A slim tower, 2.4 m tall, stands on the moving carriage of a measuring machine. We want one corner upright that serves at all four corners.

It stands between a base plate and a head plate, 2,370 mm apart, and an M8 screw enters each end on the same axis. From that axis, the tower's side sheet lies 20 mm outward and its front or rear panel 12.5 mm outward. The side sheet is folded round the upright's outer corner, with an inside radius of 3 mm. The side sheet has M4 screws in line with the axis. The panel's M4 screws are 8 mm further in toward the tower's middle. Both sets stand at mid-height and at 520 and 1,040 mm above and below it. At two corners, cable guides are screwed to the inner face on the same points as the panel.

A belt and a cylinder pull the head plate down; the worst corner takes 800 N. Keep it light. 100 a year.

With the screw axis in the middle, the two sheets fix a section of 40 x 25 mm. I take it as solid extruded bar in 6063-T6, with 3 mm corners, sawn to 2,370 mm. It weighs 6.4 kg.

Buckling is the case to check. As a free-standing mast, the bar holds π² x 70,000 x 52,000 / (4 x 2,370²) = 1,600 N about its weak axis, twice the load. The screwed-on sheets steady it further. A thin tube would be lighter, but would need inserts for every thread.

The panel's M4 threads run right through the 25 mm. A screw can enter from either face, so a post turned by half a turn fits the opposite corner, and the cable guides use the same holes from inside.

The side sheet's M4 threads are blind, 10 mm deep, because at the same heights they would otherwise run into the through holes. Each end has an M8 thread, 23 mm deep.

The part in build123d (millimetres):

```python
"""Tower post."""

import math
from typing import NamedTuple
from build123d import *

SHEET_T = 2
TOWER_W = 320
POST_L = 2370
POST_W = 40
POST_T = 25
POST_R = 3
PANEL_SCREW_X = 130
PANEL_SCREW_PITCH = 520
DOWN = (0, 0, -1)
LEFT = (-1, 0, 0)
FORE = (0, -1, 0)
UNDER = (Align.CENTER, Align.CENTER, Align.MAX)
SIDES = (-1, 1)
COARSE = {3: 0.5, 4: 0.7, 5: 0.8, 6: 1, 8: 1.25, 10: 1.5, 12: 1.75, 24: 3}
POINT = math.tan(math.radians(31))  # height of a drill's point, by its radius
INNER_W = TOWER_W - 2 * SHEET_T


def row(pitch, count, mid=0):
    return [mid + (k - (count - 1) / 2) * pitch for k in range(count)]


PANEL_LEVELS = row(PANEL_SCREW_PITCH, 5)


class Bore(NamedTuple):
    """A drilled hole; with a pitch it is tapped."""
    at: tuple
    along: tuple
    d: float
    depth: float
    pitch: float = 0
    blind: bool = False


def tapped(size, spots, depth, along=DOWN, blind=False, pitch=0):
    return [Bore(p, along, size, depth, pitch or COARSE[size], blind) for p in spots]


def core_of(hole):
    """Diameter and full depth of the drill that goes before the tap."""
    return round((hole.d - hole.pitch) * 10 + 0.01) / 10, hole.depth + 2 * hole.pitch


def cut_holes(holes):
    """Sinks the holes into the part that is being built."""
    for kind in dict.fromkeys(h[1:] for h in holes):
        same = [h for h in holes if h[1:] == kind]
        h = same[0]
        mouths = [Plane(s.at, z_dir=-Vector(h.along)) for s in same]
        with Locations(*mouths):
            Cylinder(h.d / 2, h.depth, align=UNDER, mode=Mode.SUBTRACT)
        if h.blind:
            d, depth = core_of(h) if h.pitch else (h.d, h.depth)
            with Locations(*mouths):
                Cylinder(d / 2, depth, align=UNDER, mode=Mode.SUBTRACT)
            with Locations(*[m.offset(-depth) for m in mouths]):
                Cone(0, d / 2, d / 2 * POINT, align=UNDER, mode=Mode.SUBTRACT)


POST_SCREW_X = PANEL_SCREW_X - (INNER_W - POST_W) / 2
TOWER_POST_HOLES = ([h for s in SIDES for h in tapped(8, [(0, 0, s * POST_L / 2)], 23, (0, 0, -s), blind=True)]
                    + tapped(4, [(POST_W / 2, 0, z) for z in PANEL_LEVELS], 10, LEFT, blind=True) + tapped(4, [(POST_SCREW_X, POST_T / 2, z) for z in PANEL_LEVELS], POST_T, FORE))

with BuildPart() as post:
    with BuildSketch():
        RectangleRounded(POST_W, POST_T, POST_R)
    extrude(amount=POST_L / 2, both=True)
    cut_holes(TOWER_POST_HOLES)

result = post.part
```
